This is the front wall of a floor-standing steel cabinet that holds a label printer above an open store. Positions are x from the cabinet's centreline and z from the room's floor.

- Cover the cabinet's full front: 600 mm wide, z 95 to 1,185. The folded floor and roof behind it have 12 mm outside corner radii.
- Two 20 mm square posts are welded to its back at x ±288. They end short of the cabinet's floor, and the store, the printer and the side panels hang on them and on two more at the rear.
- Leave the printer's face free by at least 8 mm all round: x −190 to 60, z 830 to 1,105.
- Give hands access to 112 mm rolls and 146 mm high packs on two trays, at z 178 and 390.
- Carry three controls at x 190, z 1,087, 1,023 and 800, each in a 22.3 mm hole.
- Carry the front share of that weight, and of the roof with its screen: some 500 N in all. Other loads are by hand. Dry workshop; 20 a year.

The wall has to close the shell, frame two openings and hold three controls, all in one plane. A single flat sheet does this. I laser-cut it from 2 mm DC01, so outline, openings and control holes come from one cut and need no tooling. It is welded to the shell and coated with it.

The corners have a 12 mm radius to follow the folded floor and roof. The printer window is 270 × 300 mm, which leaves 10 mm at the sides and below, and 15 mm above. The store opening is 416 mm wide and runs from z 180 to 568. Its sill lies 2 mm above the lower tray, so rolls slide out almost level, and a 146 mm pack on the upper tray still has 32 mm above it.

Both openings end well inside the posts. A band 252 mm high remains between them and keeps the sheet stiff. The weight from posts and roof goes down the two 92 mm strips beside the store opening: 500 N on 2 × 92 × 2 mm is 1.4 N/mm², which is slight for this steel.

The model, in FreeCAD:

```python
"""Front."""

import FreeCAD as App
import Part
from FreeCAD import Vector

CAB_W = 600
CAB_Z0, CAB_Z1, CAB_R = 95, 1185, 12
CAB_X = CAB_W / 2
SHELL = 2
WINDOW = (-200, 70, 820, 1120)  # x0, x1, z0, z1
STORE_OPENING = (-208, 208, 180, 568)
CONTROL_X, CONTROL_HOLE = 190, 22.3  # IEC 60947-5-1 mounting hole
START_Z, STOP_Z, ESTOP_Z = 1087, 1023, 800


def slab(x0, x1, z0, z1, r):
    """Plate of the shell's thickness with its corners rounded to r."""
    box = Part.makeBox(x1 - x0, SHELL, z1 - z0, Vector(x0, 0, z0))
    corners = [e for e in box.Edges if e.BoundBox.YLength > SHELL / 2]
    return box.makeFillet(r, corners)


def cabinet_face():
    return slab(-CAB_X, CAB_X, CAB_Z0, CAB_Z1, CAB_R)


front = cabinet_face()
for opening in (WINDOW, STORE_OPENING):
    front = front.cut(slab(*opening, 3))
for z in (START_Z, STOP_Z, ESTOP_Z):
    front = front.cut(Part.makeCylinder(CONTROL_HOLE / 2, SHELL, Vector(CONTROL_X, 0, z), Vector(0, 1, 0)))

result = front
Part.show(result)
```
